- A round ornament on each flank of a toy car, in a colour of its own; 200,000 a year.
- It is fixed for good to a post on the body, the datum axis. The post is 4.2 mm across, tapers slightly, and ends 40.5 mm from the car's middle plane.
- The flank's skin lies about 34 mm from that plane. It ends at a deck 3.5 mm above the axis, and rounds off to it with a 5 mm radius. The abdomen, which stands on the deck, lies about 31 mm from the plane.
- A wing swings past above; its lower edge comes within about 10 mm of the axis.
- Children will pick at it and knock it against furniture. It must not come off or show a sharp edge.

Cement on the post is the simplest lasting joint, and ABS takes solvent cement well. The knob is a shallow cap, 15 mm across, which leaves the wing more than 2 mm. Its rim sits on the flank and follows the rounded edge. The knob's top stands 4 mm above the deck; there the rim reaches in to 32 mm, which leaves less than 1 mm to the abdomen. So the post is hidden from the side and from above, and a child's nail finds little hold. One piece serves both flanks, always with its deep side up; the other way round it doesn't seat.

Inside, a 7 mm boss reaches down to the flank too. Its bore is 4.3 mm at the floor and widens with the post's taper, which leaves a thin film of room for cement all the way and lets the post in easily. The floor clears the post's end by 0.2 mm, so that the rim and boss seat on the skin.

Rim and boss are cemented to the skin as well, as the post alone is too weak for picking and knocks. Its section modulus is 7.3 mm³, so at 40 MPa, where ABS yields, it bears about 290 N mm: some 36 N, pulled at the rim or knocked across the outer edge. Where they meet the skin, rim, boss and post together have a modulus of at least 95 mm³. A knock or pull of 100 N puts up to about 950 N mm on them, or 10 MPa: a quarter of the yield.

That counts on sound cement, so it goes on the rim, the boss and the post, and the knob is held down until it grips. Samples from the line still have to be pulled and pushed with 100 N.

Walls are 1.5 mm, but the face is 1.8 mm thick over the socket and 2.3 mm under the bars there, so a slight sink may show. The outer edge has a 1.5 mm radius that knocks slide off. Four raised bars, half a millimetre high, dress the face. Everything draws along the axis, in a two-part mould whose split follows the rim.

CAD program (build123d, mm):

```python
"""Flank knob."""

import math
from build123d import *

DRAFT = 1
THIN = 1.5  # walls
RIB_H = 0.5
KNOB = (32, 42.5)
KNOB_D = 15
KNOB_POST_D = 4.2
FLANK = [(-10, 20), (3.5, 20), (3.5, 34, 5), (-10, 34.4)]  # the body's section: height over the axis, and distance from the car's middle plane
KNOB_RIBS = 4


def outline(corners):
    """A flat face through corners; one with a third number is rounded to that radius."""
    face = Face(Wire.make_polygon([(x, y) for x, y, *_ in corners]))
    for x, y, *radius in corners:
        if radius:
            face = face.fillet_2d(radius[0], [face.vertices().sort_by_distance((x, y, 0))[0]])
    return face if face.normal_at().Z > 0 else -face


def oblong(length, width, radius=0, at=(0, 0)):
    return outline([(at[0] + x * length / 2, at[1] + y * width / 2, *[radius] * bool(radius)) for x, y in ((-1, -1), (1, -1), (1, 1), (-1, 1))])


def pad(face, z0, z1, draft=DRAFT):
    """The face extruded from z0 to z1, narrowing by the draft on its way."""
    face, way = face if face.normal_at().Z > 0 else -face, (0, 0, abs(z1 - z0))
    solid = Solid.extrude_taper(face, way, draft) if draft else Solid.extrude(face, way)
    return Pos(0, 0, z0) * (solid if (solid.center().Z > 0) == (z1 > z0) else solid.mirror(Plane.XY))


def post(d, z0, z1, at=(0, 0), draft=DRAFT):
    """A round boss or core pin, d across at z0, narrowing by the draft toward z1."""
    plane, high = Plane((*at, z0), x_dir=(1, 0, 0), z_dir=(0, 0, z1 - z0)), abs(z1 - z0)
    return Solid.make_cone(d / 2, d / 2 - high * math.tan(math.radians(draft)), high, plane) if draft else Solid.make_cylinder(d / 2, high, plane)


def turned(profile, at=(0, 0)):
    """A profile of (radius, z) corners revolved about z."""
    return Pos(*at) * Solid.revolve(Plane.XZ * outline(profile), 360, Axis.Z)


low, top = KNOB
with BuildPart() as knob:
    add(turned([(0, low), (KNOB_D / 2, low), (KNOB_D / 2 - 0.15, top, 1.5), (0, top)]))
    add(post(KNOB_D - 2 * THIN, low, top - THIN), mode=Mode.SUBTRACT)
    add(post(7, top - THIN, low + 1))
    add(post(KNOB_POST_D + 0.25, low + 1, top - 1.8, draft=0.5), mode=Mode.SUBTRACT)  # it tapers with the body's post
    add(Plane.YZ * pad(outline(FLANK), -10, 10, 0), mode=Mode.SUBTRACT)  # rim and boss sit on the flank, and are cemented to it
    add([pad(oblong(8.5 - abs(y), 1.1, 0.5, (0, y)), top, top + RIB_H, 10) for y in (2.2 * (k - (KNOB_RIBS - 1) / 2) for k in range(KNOB_RIBS))])

result = knob.part
```
